On each side of a tracked toy car, a frame fills the view between the two wheels and holds them apart, so that the pull of the track cannot draw them closer. This is the left one.

Datum: the middle of the track's width, midway between the wheel centres; x forward, w outward, mm.

1. Wheel centres at x ±51. Each wheel has a turning hub 19.5 across in a gap between its halves, from w −2.5 to 2.5.
2. Outside that gap the wheels reach a radius of 24.75.
3. The track's lugs pass round the wheels at a radius of 21.25. Along the lower run they pass 21.25 below the centres.
4. The track's outer edge is at w 15; stay inside it.
5. Pull between the wheels: up to 3 N, with knocks from furniture.
6. The outer face is in full view and should look like machinery.
7. 150,000 a year.

The piece is a strut and a styled panel in one, so it is an open-backed ABS shell, moulded, with a 1.3 mm wall.

An eye at each end rides on the wheel's hub. The bore is 20.1 mm on a 19.5 mm hub, and the eye is 4.4 mm wide in the 5 mm gap. It therefore runs free without grease, yet holds the wheels apart. Its outer radius of 19 mm keeps it about 2.2 mm inside the lugs. Two ribs lead from each eye into the shell.

Between the wheels the lower edge curves down to 20.6 mm below the centres. That leaves 0.65 mm to the lugs, or 0.35 mm when the frame hangs by its play.

The face carries a brow, three louvres, slanted steps and a slotted dome. The dome is the highest point at w 9.5, well inside the track's edge. All of it faces outward and pulls from the mould in one direction.

The slanted steps stand 1.2 mm above the 1.3 mm wall. Solid, they would make it 2.5 mm thick there, and it would sink on the face in view. Each is therefore cored out from behind, up to w 2.1, which leaves 1.3 mm over the core. The face beside them lies at w 2.2, and a core as wide as the step would all but cut through it, so the cores stay 1.3 mm in from the foot of each free side. Where a step runs into the higher face around it, its core runs on into the hollow behind that face, as a web left between the two would thin to 0.3 mm.

The model, in CadQuery:

```python
"""Left side frame. z is w, outward.

The right frame is drawn first, with y upward from the wheel centres (v in the comments), and then mirrored: in the left one y points down.
"""

import cadquery as cq
from math import copysign, radians, tan

RIB = 1.0  # at its tip
DRAFT = 0.75
RIB_DRAFT = 0.5
SIDES = (-1, 1)  # rear, front
AXLE_X = 51
WHEEL_WALL = 1.3
EYE_R, EYE_HOLE_R, EYE_W = 19, 10.05, 2.2
FRAME_ARCS = [(-14, 20.5, 305), (-14, -20.6, 305)]  # upper and lower edge: x and v of the crown, radius
WHEEL_ROOM_R = 25.6
FIELD_W, BROW_W, RECESS_W, SLAT_W = 4, 6.2, 2, 3.4
FRAME_ROWS = [(-42, -15.8, 16, 17.6, 20.2), (-21, -16.2, 16.3, 18.2, 21.4), (0, -15.6, 12.5, 15.1, 21.2), (21, -12.6, 2.8, 7.5, 19.5), (42, -8.5, -7.5, -2, 16.3)]  # x; v of the ledge, the brow's foot, its crest, its far edge
FRAME_RECESS = [(-28, 15.6), (-18.5, 8.3), (-12, 2), (-7, -8), (-5, -15.3), (10, -14), (23.5, -11.3), (15, -1.5), (5, 8.4), (-3, 12.6), (-13, 15)]
FRAME_LOUVRES = [(-27, -6, 13.8), (-24, -1, 10.7), (-19, 5, 7.6)]  # from x, to x, v
FRAME_SLATS = [[(-7, 7.6), (-2.5, 7.6), (14.5, -14.5), (10.5, -14.5)], [(3.5, 7.6), (9, 7.6), (27, -13), (21.5, -13)], [(-8, -0.5), (-9, -16), (3.5, -16)]]
FRAME_CORES = [[(-5, 7), (-3.5, 7), (14.2, -16), (13.2, -16)], [(6.3, 6.2), (9.5, 8.6), (27.1, -13), (23.9, -14)], [(-8.9, -1.2), (-9, -17.3), (3, -17.3)]]  # behind the slats: a wall's thickness in from the foot of a free side, elsewhere on into the hollow round the recess
DOME_AT, DOME_RING_R, DOME_RING_W, DOME_R, DOME_W, DOME_SLOT = (-14.6, -3), 9.8, 5, 9.6, 9.6, 3


def lean(height, draft=DRAFT):
    return height * tan(radians(draft))


def oblong(u0, u1, v0, v1):
    return [(u0, v0), (u1, v0), (u1, v1), (u0, v1)]


def outline(points, z, inset=0):
    """The corners of a plan through points (u, v) at the height z, set in by inset."""
    at = [cq.Vector(p) for p in points]
    hand = copysign(1, sum(a.cross(b).z for a, b in zip(at, at[1:] + at[:1])))
    inward = [cq.Vector(0, 0, hand).cross(b - a).normalized() for a, b in zip(at, at[1:] + at[:1])]
    return [p + (a + b) * (inset / (1 + a.dot(b))) + cq.Vector(0, 0, z) for p, a, b in zip(at, inward[-1:] + inward, inward)]


def tower(points, root, tip, inset=0, draft=DRAFT):
    """A plan that has its size at the height root and narrows toward tip."""
    foot = outline(points, root, inset)
    head = outline(points, tip, inset + lean(abs(tip - root), draft))
    sides = zip(foot, foot[1:] + foot[:1], head[1:] + head[:1], head)
    faces = [cq.Face.makeFromWires(cq.Wire.makePolygon(loop, close=True)) for loop in (foot, head, *sides)]
    return cq.Workplane(obj=cq.Solid.makeSolid(cq.Shell.makeShell(faces)))


def post(x, y, d, tip, root, draft=RIB_DRAFT):
    """A boss or a core pin: d across at its tip, wider toward its root."""
    height = abs(root - tip)
    return cq.Workplane(obj=cq.Solid.makeCone(d / 2, d / 2 + lean(height, draft), height, cq.Vector(x, y, tip), cq.Vector(0, 0, root - tip)))


def pin(x, y, d, z0, z1):
    return cq.Workplane("XY", origin=(x, y, z0)).circle(d / 2).extrude(z1 - z0)


def rib(a, b, tip, root, thick=RIB):
    """A rib from a to b in plan, thick at its tip and wider toward its root."""
    a, b = cq.Vector(a), cq.Vector(b)
    side = cq.Vector(0, 0, 1).cross(b - a).normalized() * (thick / 2)
    return tower([a - side, b - side, b + side, a + side], tip, root, draft=-RIB_DRAFT)


def ball(centre, radius):
    """A sphere whose poles and seam lie away from its top."""
    return cq.Workplane("XY").sphere(radius).rotate((0, 0, 0), (0, 1, 0), 90).translate(centre)


def frame_skin(inset=0):
    """The side frame as a solid, set in by inset; it runs on behind its back edge."""
    back = -EYE_W - 1

    def drum(x, v, radius, way=1):
        return cq.Workplane(obj=cq.Solid.makeCone(radius, radius - way * lean(15, 1), 15, cq.Vector(x, v, back)))

    waist = tower(oblong(-AXLE_X + 3, AXLE_X - 6, -30, 30), back, back + 15, draft=0)
    for x, v, radius in FRAME_ARCS:
        waist = waist.intersect(drum(x, v - copysign(radius, v), radius - inset))

    wires = []
    for x, ledge, foot, crest, edge in FRAME_ROWS:
        top, far = (crest, BROW_W - inset), (edge - inset / 2, EYE_W + 0.2 - inset)
        crown = ((top[0] + far[0]) / 2 - (far[1] - top[1]) * 0.12, (top[1] + far[1]) / 2 + (far[0] - top[0]) * 0.12)
        wires.append(
            cq.Workplane("YZ", origin=(x, 0, 0))
            .moveTo(-22, BROW_W + 0.6 - inset)
            .lineTo(ledge, FIELD_W - inset)
            .lineTo(foot, FIELD_W - inset)
            .lineTo(*top)
            .threePointArc(crown, far)
            .lineTo(edge, -1)
            .lineTo(-22, -1)
            .close()
            .val()
        )

    recess = tower(FRAME_RECESS, RECESS_W - inset, 9, -inset, -5).cut(drum(*DOME_AT, DOME_RING_R + 0.4 - inset))

    relief = cq.Workplane(obj=cq.Solid.makeLoft(wires))
    for side in SIDES:
        relief = relief.cut(drum(side * AXLE_X, 0, WHEEL_ROOM_R + inset, -1))
    dome = ball((*DOME_AT, DOME_W - DOME_R), DOME_R - 1.3 * inset).intersect(pin(*DOME_AT, 2 * DOME_R + 1, DOME_RING_W - inset - 0.5, 15))
    skin = (
        relief.cut(recess)
        .union(post(*DOME_AT, 2 * (DOME_RING_R - inset), DOME_RING_W - inset, 0, 2))
        .union(dome)
        .union(tower(oblong(-AXLE_X, AXLE_X, -30, 30), back, EYE_W - inset, draft=0))
        .intersect(waist)
    )
    for side in SIDES:
        skin = skin.union(post(side * AXLE_X, 0, 2 * (EYE_R - inset), EYE_W - inset, back, 1))
    return skin


def make_right_side_frame():
    slats = cq.Workplane("XY")
    for points in FRAME_SLATS:
        slats = slats.union(tower(points, SLAT_W, RECESS_W - 0.4, draft=-8))
    for x0, x1, v in FRAME_LOUVRES:
        slats = slats.union(tower(oblong(x0, x1, v - 0.7, v + 0.7), SLAT_W + 0.2, RECESS_W - 0.4, draft=-8))
    slats = slats.intersect(tower(FRAME_RECESS, RECESS_W - 1, 9, -0.6, 0))

    x, v = DOME_AT
    dome_slot = tower(oblong(x - 10, x + 10, v - DOME_SLOT / 2, v + DOME_SLOT / 2), DOME_RING_W, 12, draft=-2)
    dome_slot = dome_slot.cut(ball((x, v, DOME_W - DOME_R), DOME_R - 0.8))

    frame = frame_skin().union(slats).cut(dome_slot).cut(frame_skin(WHEEL_WALL))
    # cores leave the slats as thick as the wall
    for points in FRAME_CORES:
        frame = frame.cut(tower(points, SLAT_W - WHEEL_WALL, 0, draft=-RIB_DRAFT))
    # eyes and their ribs
    for side in SIDES:
        frame = frame.union(post(side * AXLE_X, 0, 2 * (EYE_HOLE_R + 1.3), -EYE_W, EYE_W - 0.5))
        for v in (-5, 5):
            frame = frame.union(rib((side * (AXLE_X - 9), v), (side * (AXLE_X - 24), v), -EYE_W, EYE_W - 0.5))
    for side in SIDES:
        frame = frame.cut(post(side * AXLE_X, 0, 2 * EYE_HOLE_R, EYE_W + 0.5, -EYE_W - 0.5))
    return frame.cut(cq.Workplane("XY", origin=(0, 0, -EYE_W)).rect(200, 100).extrude(-5))


piece = make_right_side_frame()

result = piece.mirror("XZ")
```
